A screw presenter stands beside the robot on a shelf, and this arm holds the shelf out in front of the right-hand column.

Datum: lower bolt's axis on the column's outer face; x outward, y forward, z up.
- Column: M8 threads at z 0 and 52, 5 mm dowels at z 13 and 39, all at y 0.
- A sheet cover stands 2.5 mm proud of the column, with an opening 24 mm wide from z −10 to 62.
- Shelf: underside at z 9, from x 3.5 outward, 96 mm deep and centred on y 189. M6 screws come down at x 13.5, y 159 and 219.

Shelf and presenter weigh 45 N, centred over those screws. Add 100 N for a hand on the shelf's front edge. The robot picks screws from the presenter, so its place must return after removal. Annual quantity is 200.

The load hangs far in front of the column, so the joint must resist turning in the plane of the column's face. The root is a pad 22 mm wide and 70 mm tall that passes through the cover's opening and lies flat on the column. Two M8 bolts clamp it. Two dowels, 26 mm apart, fix its angle and bring the presenter back to the same place.

From the pad a bar 20 mm wide and 18 mm high runs forward under the shelf. Beside the root, presenter and hand together bend it with about 31 N·m, or 28 MPa. The presenter alone lowers it by about 0.13 mm. That is constant, so teaching the pickup takes it out. A 10 mm radius joins bar and pad.

The bar's inner side stays 1 mm clear of the cover. M6 threads run through its full height.

Milled from 6061-T6 plate in two set-ups, it needs no weld that could pull the pad out of square. It is anodised black.

The model, in CadQuery:

```python
"""Right shelf arm. The tall pad at its root reaches through the column's cover, and is dowelled and bolted flat on the column.

The origin is the middle of the bar, midway between the shelf's screws, and y runs to the rear; the brief's datum lies at (-13.5, 189, 0).
"""

import cadquery as cq


def both(half):
    return (-half, half)


CLEAR = {3: 3.4, 4: 4.5, 5: 5.5, 6: 6.6, 8: 9}  # ISO 273 medium
LEAD_IN = 0.4
DOWEL_L = 12
DOWEL_EASY = 5.03
GUIDE_12 = dict(w=12, h=8, pitch=25, screw=3, bore=6, sink=4.5, top=13, gap=3, wide=27, long=45.4, steel=32.4, along=20, across=20, deep=3.5)
HEAD_HOME_X = 319
CARRIAGE_GAP = 30
BUFFER_H = 10
BRIDGE_W = 770
COLUMN_W = 28
COLUMN_Y = 475
COLUMN_T = 16
COLUMN_X = BRIDGE_W / 2 - COLUMN_W + COLUMN_T / 2
COLUMN_XS = (-COLUMN_T / 2, 17.5)
END_PLATE_T = 12
BEAM_L = BRIDGE_W - 2 * END_PLATE_T
BEAM_Y = 458
CARRIAGE = (BEAM_L - 2 * (HEAD_HOME_X + BUFFER_H), 148, 23)
BACK_T = 10
HEAD_Y = BEAM_Y - CARRIAGE_GAP - CARRIAGE[2] - BACK_T
PLATE_T = 8
TOOL_Y = -70
BAR_Y = TOOL_Y - PLATE_T - GUIDE_12["top"]
BIT_OUT = 35  # from the float bar's front to the bit
BIT_Y = BAR_Y - PLATE_T - BIT_OUT
PRESENTER_Y = HEAD_Y + BIT_Y
ARM = (20, 18)
ARM_X = 396
ARM_FRONT = -65
ARM_PAD, ARM_PAD_Y, ARM_BOLT_ZS, ARM_DOWEL_ZS = (22, 70), COLUMN_Y - 25, (0, 52), (13, 39)  # its root on the column
SHELF_SCREW_YS = both(30)


def dowel_hole(d):
    """A reamed hole with a lead-in, a pilot and a drill point, running along +x from the origin."""
    reamed, depth = DOWEL_L / 2 + 0.5, DOWEL_L / 2 + 1.3
    pilot = round(d - 0.15, 1)
    return (
        cq.Workplane("XY")
        .polyline([
            (0, 0),
            (0, d / 2 + LEAD_IN),
            (LEAD_IN, d / 2),
            (reamed, d / 2),
            (reamed, pilot / 2),
            (depth, pilot / 2),
            (depth + 0.3 * pilot, 0),
        ])
        .close()
        .revolve(360, (0, 0, 0), (1, 0, 0))
    )


ARM_ROOT_X = COLUMN_X + COLUMN_XS[1] - ARM_X

(width, height), root = ARM, ARM_PAD_Y - PRESENTER_Y
near, far = root - ARM_PAD[0] / 2, root + ARM_PAD[0] / 2
low, top = -height / 2, ARM_PAD[1] - height / 2

arm = (
    cq.Workplane("YZ")
    .polyline([(ARM_FRONT, low), (far, low), (far, top), (near, top), (near, -low), (ARM_FRONT, -low)])
    .close()
    .extrude(width / 2, both=True)
    .edges(cq.selectors.NearestToPointSelector((0, near, -low)))
    .fillet(10)
)
pad = cq.Workplane("XY").box(-ARM_ROOT_X, far - near, top - low, centered=False).translate((ARM_ROOT_X, near, low))
arm = (
    arm.union(pad)
    .faces(">X")
    .workplane(origin=(0, 0, 0))
    .pushPoints([(root, z) for z in ARM_BOLT_ZS])
    .hole(CLEAR[8])
    .faces("<Z")
    .workplane(origin=(0, 0, 0))
    .pushPoints([(0, y) for y in SHELF_SCREW_YS])
    .hole(6)
)
for z in ARM_DOWEL_ZS:
    arm = arm.cut(dowel_hole(DOWEL_EASY).translate((ARM_ROOT_X, root, z)))

result = arm
```
